This beam ties the two columns of a soldering station together near the table and carries a tip cleaner that the fitter shifts sideways. Datum: the middle of the beam's axis.

- The columns' inner faces stand 300 mm apart. At each end one M8 screw comes through the column on the beam's axis and reaches 15.5 mm past that face.
- The cleaner's seats bear on a flat front face 20 mm ahead of the axis. They are held by a double nut with two M8 threads, 40 mm apart, made for series 8 T-slots, and must be able to stand anywhere along the beam.
- The cleaner's rail rests on a flat top face 20 mm above the axis.
- The cleaner weighs 1.8 kg. Run out, it twists the beam with up to 3 N m.
- Indoor use, with some water and flux.
- 40 a year.

The cleaner must slide and clamp anywhere, so the front needs a continuous T-slot. A standard 40 × 40 mm series 8 extrusion in 6063-T6 has that slot, and its faces lie 20 mm from the axis as the seats and the rail need. I saw it to 300 mm.

The profile's 6.8 mm core is the right size to tap M8. Both ends are tapped 19 mm deep, which leaves 3.5 mm beyond the screw's tip. No bracket is needed.

One screw at each end must also stop the beam from turning. Tightened to about 5 kN, with friction of 0.15 at a radius of roughly 12 mm, each end holds about 9 N m against the 3 N m asked. The other three slots come with the profile.

CAD program (build123d, mm):

```python
"""Lower beam, drawn standing on end: its axis runs along Z, with the origin at its middle. All four sides are alike, so any may be the front or the top."""

from math import radians, tan
from build123d import *

GRID = 40
PROFILE_R = 4
CORE_D = 6.8
SLOT_W, SLOT_LIP, SLOT_ROOM, SLOT_DEPTH = 8.2, 4.5, 20, 12.25  # T-slot, profile series 8
COLUMN_W = 80
COLUMN_X = 190
BEAM_L = 2 * COLUMN_X - COLUMN_W
BOTH = (-1, 1)


def at(point, out, x=None):
    """A place whose Z looks along out."""
    return Location(Plane(origin=point, x_dir=x, z_dir=out))


def outline(points, plane=Plane.XY):
    return plane * Face(Wire.make_polygon([Vector(*p) for p in points]))


def bore(places, out, *steps, lead=0, point=False):
    """Stepped holes, each step a (diameter, depth) or, for a cone, (from diameter, to diameter, depth); lead: chamfer at the mouth; point: the last step ends in the drill's cone."""
    points, depth = [], 0
    for *d, end in steps:
        points += [(d[0] / 2, -depth), (d[-1] / 2, -end)]
        depth = end
    points = [p for p, q in zip(points, [None, *points]) if p != q]
    if lead:
        points[:1] = [(points[0][0] + lead, 0), (points[0][0], -lead)]
    floor = -depth - point * steps[-1][0] / 2 / tan(radians(70))
    cutter = Solid.revolve(outline([(0, 0), *points, (0, floor)], Plane.XZ), 360, Axis.Z)
    with Locations(*[at(p, out) for p in places]):
        add(cutter, mode=Mode.SUBTRACT)


def slotted_section(across, deep):
    """A series 8 profile of so many grid cells."""
    w, h, core = across * GRID, deep * GRID, GRID / 2 - SLOT_DEPTH
    half = [(SLOT_W / 2, 0), (SLOT_W / 2, -SLOT_LIP), (SLOT_ROOM / 2, -SLOT_LIP), (SLOT_ROOM / 2, -7.5), (5.25, -SLOT_DEPTH)]
    slot = outline([*[(-x, y) for x, y in half], *half[::-1]])
    neck, waist = 7.5, GRID / 2 - core
    with BuildSketch() as section:
        RectangleRounded(w, h, PROFILE_R)
        with GridLocations(GRID, GRID, across, deep):
            Circle(CORE_D / 2, mode=Mode.SUBTRACT)
        with GridLocations(w - 10, h - 10, 2, 2):
            Circle(2.75, mode=Mode.SUBTRACT)
        for turn, cells, far in ((0, across, h / 2), (90, deep, w / 2), (180, across, h / 2), (270, deep, w / 2)):
            for k in range(cells):
                add(Rot(0, 0, turn) * Pos((k - (cells - 1) / 2) * GRID, far) * slot, mode=Mode.SUBTRACT)
            if cells == 2:  # hollow between two cores
                side = [(waist, -1), (waist, far - 13.3), (neck, far - 8.5), (neck, far - 3.5)]
                add(Rot(0, 0, turn) * outline([*side, *[(-x, y) for x, y in side[::-1]]]), mode=Mode.SUBTRACT)
    return section.sketch


cells = 1

cores = [(k - (cells - 1) / 2) * GRID for k in range(cells)]
with BuildPart() as part:
    extrude(slotted_section(cells, 1), BEAM_L / 2, both=True)
    for side in BOTH:
        bore([(x, 0, side * BEAM_L / 2) for x in cores], (0, 0, side), (8, 19))

result = part.part
```
